This is the pressure body of an in-line fuel viscosity sensor; we need 400 a year. Datum: the crossing of the pipe axes, z up, y backwards.

DN 50 PN 40 pipe flanges meet it at z = −150 and y = −200. A steel cover closes the back: its rim seats at y = 75, its 116 mm spigot enters 5 mm and squeezes a 2 mm rubber ring (115/100) to 1.6, and it has four M12 tapped holes at 45° on a 136 mm circle. The cover carries a pump 82 mm across, down to y = 3, then a sleeve and loop within 22 mm of the axis to y = −134.

A G1/2 thermometer seats at z = 85 on an O-ring 20.35 x 1.78. At x = −85 a bracket with under 10 kg on it takes M10 screws at y = −66 and 60, z = ±25. Fuel: 40 bar, 180 °C.

The shape is a hollow elbow with faces to machine on six sides, so it is sand cast in ductile iron on one core, parted through both pipe axes.

The chamber is 92 mm in bore, which leaves 5 mm round the pump, and tapers to the 50 mm outlet past the sleeve. Its 9 mm wall carries 4 x 92 / (2 x 9) = 20 MPa at 40 bar.

The back flange is 160 mm across and 30 thick, with through holes for the M12 screws. Its recess is 6.6 mm deep: 5 for the spigot and 1.6 for the squeezed ring, so the rims meet metal to metal. Ribs 30 mm wide join thermometer boss and inlet neck to this flange.

The bracket's screws enter a long pad in front and two round bosses behind, all with 2° of draft; the other side has the same. Fillets of 4 and 2.5 mm ease the junctions. A raised arrow shows the flow.

CAD program (CadQuery, mm):

```python
"""Housing."""

import cadquery as cq

G12 = 20.96  # pipe thread G 1/2, ISO 228
DRILL_POINT = 0.3

INLET, OUTLET, REAR = 150, 200, 75
PIPE_D, PIPE_T, PIPE_PCD, PIPE_HOLE, RAISED_D, RAISED_T, BORE = 165, 20, 125, 18, 102, 3, 50  # EN 1092 flange DN 50 PN 40
BODY_D, WAIST_D, WAIST_FOOT_D, NECK_D, NECK_FOOT_D, FLARE, CONE_FROM, CONE_TO = 110, 66, 72, 76, 84, 25, -65, -140
CHAMBER_D = 92
REAR_D, REAR_T, REAR_PCD = 160, 30, 136
GASKET_D = 116
RECESS_DEPTH = 6.6
WELL_D, WELL_TOP, RIB_W, RIB_TOP = 38, 85, 30, 77
PAD_X, PAD_W, PAD_Y, BOSS_Y, PAD_Z, PAD_DRAFT = 85, 25, -66, 60, 25, 2
CAST_FILLET, FLANGE_FILLET = 4, 2.5
ARROW = [(-96, 6), (-100, 0), (-96, -6), (-110, -6), (-114, -2), (-128, -2), (-128, -6), (-144, 0), (-128, 6), (-128, 2), (-114, 2), (-110, 6)]
PAD_BOLTS = [(y, z) for y in (PAD_Y, BOSS_Y) for z in (-PAD_Z, PAD_Z)]


def turned(start, small_d, large_d):
    """A round body along Y that widens from small_d to large_d, with rounded transitions."""
    points = [(0, start), (small_d / 2, start), (small_d / 2, CONE_TO), (large_d / 2, CONE_FROM), (large_d / 2, REAR), (0, REAR)]
    corners = cq.selectors.BoxSelector((1, CONE_TO - 1, -1), (large_d, CONE_FROM + 1, 1))
    section = cq.Sketch().polygon([*points, points[0]]).vertices(corners).fillet(60)
    return cq.Workplane("XY").placeSketch(section).revolve(360, (0, 0, 0), (0, 1, 0))


def cone_wall(more=0):
    """The outside of the body from the outlet flange to the rear one."""
    return turned(PIPE_T + FLARE - OUTLET, WAIST_D + 2 * more, BODY_D + 2 * more)


def pipe_flange(plane, origin, neck_d, foot_d):
    """A flange whose axis is the y direction of the plane, with its sealing face at the origin."""
    points = [(0, 0), (RAISED_D / 2, 0), (RAISED_D / 2, RAISED_T), (PIPE_D / 2, RAISED_T), (PIPE_D / 2, PIPE_T), (foot_d / 2, PIPE_T),
              (neck_d / 2, PIPE_T + FLARE), (0, PIPE_T + FLARE)]
    foot = cq.selectors.NearestToPointSelector((foot_d / 2, PIPE_T, 0))
    half = cq.Sketch().polygon([*points, points[0]]).vertices(foot).fillet(CAST_FILLET)
    return cq.Workplane(plane, origin=origin).placeSketch(half).revolve(360, (0, 0, 0), (0, 1, 0))


def join(body, feature, radius):
    """Add a feature to the body and fillet the edges where their surfaces meet."""
    skins = [cq.Compound.makeCompound(part.shells().vals()) for part in (body, feature)]

    def is_joint(edge):
        middle = cq.Vertex.makeVertex(*edge.positionAt(0.5).toTuple())
        return all(skin.distance(middle) < 1e-3 for skin in skins)

    return body.union(feature).edges().filter(is_joint).fillet(radius)


def side_plane(side, y):
    """A plane on the pad faces that looks into the body, with x along Z."""
    return cq.Workplane(cq.Plane((side * PAD_X, y, 0), (0, 0, 1), (-side, 0, 0)))


def housing_outside():
    # ribs from the thermometer well and the inlet neck to the rear flange
    ribs = cq.Workplane("XZ").slot2D(2 * RIB_TOP, RIB_W, 90).extrude(10 - REAR)
    housing = join(cone_wall(), ribs, CAST_FILLET)

    well = cq.Workplane("XY").circle(WELL_D / 2).extrude(WELL_TOP)
    housing = join(housing, well, CAST_FILLET)
    neck = cq.Workplane("XY").circle(NECK_D / 2).extrude(-(INLET - PIPE_T - FLARE))
    housing = join(housing, neck, CAST_FILLET)

    for side in (-1, 1):
        pad = side_plane(side, PAD_Y).slot2D(2 * PAD_Z + PAD_W, PAD_W).extrude(PAD_X - 15, taper=-PAD_DRAFT)
        housing = join(housing, pad, CAST_FILLET)

    housing = housing.union(pipe_flange("XZ", (0, 0, -INLET), NECK_D, NECK_FOOT_D))
    housing = housing.union(pipe_flange("XY", (0, -OUTLET, 0), WAIST_D, WAIST_FOOT_D))

    rear_flange = cq.Workplane("XZ", origin=(0, REAR, 0)).circle(REAR_D / 2).extrude(REAR_T)
    housing = join(housing, rear_flange, FLANGE_FILLET)

    for side in (-1, 1):
        bosses = side_plane(side, BOSS_Y).pushPoints([(-PAD_Z, 0), (PAD_Z, 0)]).circle((PAD_W - 1) / 2).extrude(22, taper=-PAD_DRAFT)
        housing = housing.union(bosses)

    arrow = cq.Workplane("YZ").polyline(ARROW).close().extrude(-BODY_D).intersect(cone_wall(1.5))
    return housing.union(arrow)


def housing_room():
    """The cored passage."""
    inlet = cq.Workplane("XY").circle(BORE / 2).extrude(-INLET)
    return turned(-OUTLET, BORE, CHAMBER_D).union(inlet)


housing = housing_outside().cut(housing_room())
housing = housing.cut(cq.Workplane("XZ", origin=(0, REAR, 0)).circle((GASKET_D + 0.2) / 2).extrude(RECESS_DEPTH))

# flange bolt holes
housing = housing.cut(
    cq.Workplane("XY", origin=(0, 0, RAISED_T - INLET))
    .polarArray(PIPE_PCD / 2, 45, 360, 4).circle(PIPE_HOLE / 2).extrude(PIPE_T - RAISED_T)
)
housing = housing.cut(
    cq.Workplane("XZ", origin=(0, RAISED_T - OUTLET, 0))
    .polarArray(PIPE_PCD / 2, 45, 360, 4).circle(PIPE_HOLE / 2).extrude(RAISED_T - PIPE_T)
)
housing = housing.cut(
    cq.Workplane("XZ", origin=(0, REAR, 0))
    .polarArray(REAR_PCD / 2, 45, 360, 4).circle(13.5 / 2).extrude(REAR_T)
)

# thermometer well: core hole, thread and milled seat
for d, depth in ((19, WELL_TOP - CHAMBER_D / 2 + 2), (G12, 19), (24.2, 1.4)):
    housing = housing.cut(cq.Workplane("XY", origin=(0, 0, WELL_TOP)).circle(d / 2).extrude(-depth))

# M10 holes in the pads and bosses, 16 deep, with the core hole two pitches deeper
M10, M10_CORE, M10_DEPTH, M10_DRILL_DEPTH = 10, 8.5, 16, 19
tapped = (
    cq.Workplane("XY")
    .polyline([
        (PAD_X, 0),
        (PAD_X, M10 / 2),
        (PAD_X - M10_DEPTH, M10 / 2),
        (PAD_X - M10_DEPTH, M10_CORE / 2),
        (PAD_X - M10_DRILL_DEPTH, M10_CORE / 2),
        (PAD_X - M10_DRILL_DEPTH - DRILL_POINT * M10_CORE, 0),
    ])
    .close()
    .revolve(360, (0, 0, 0), (1, 0, 0))
)
for y, z in PAD_BOLTS:
    hole = tapped.translate((0, y, z))
    housing = housing.cut(hole).cut(hole.mirror("YZ"))

result = housing
```
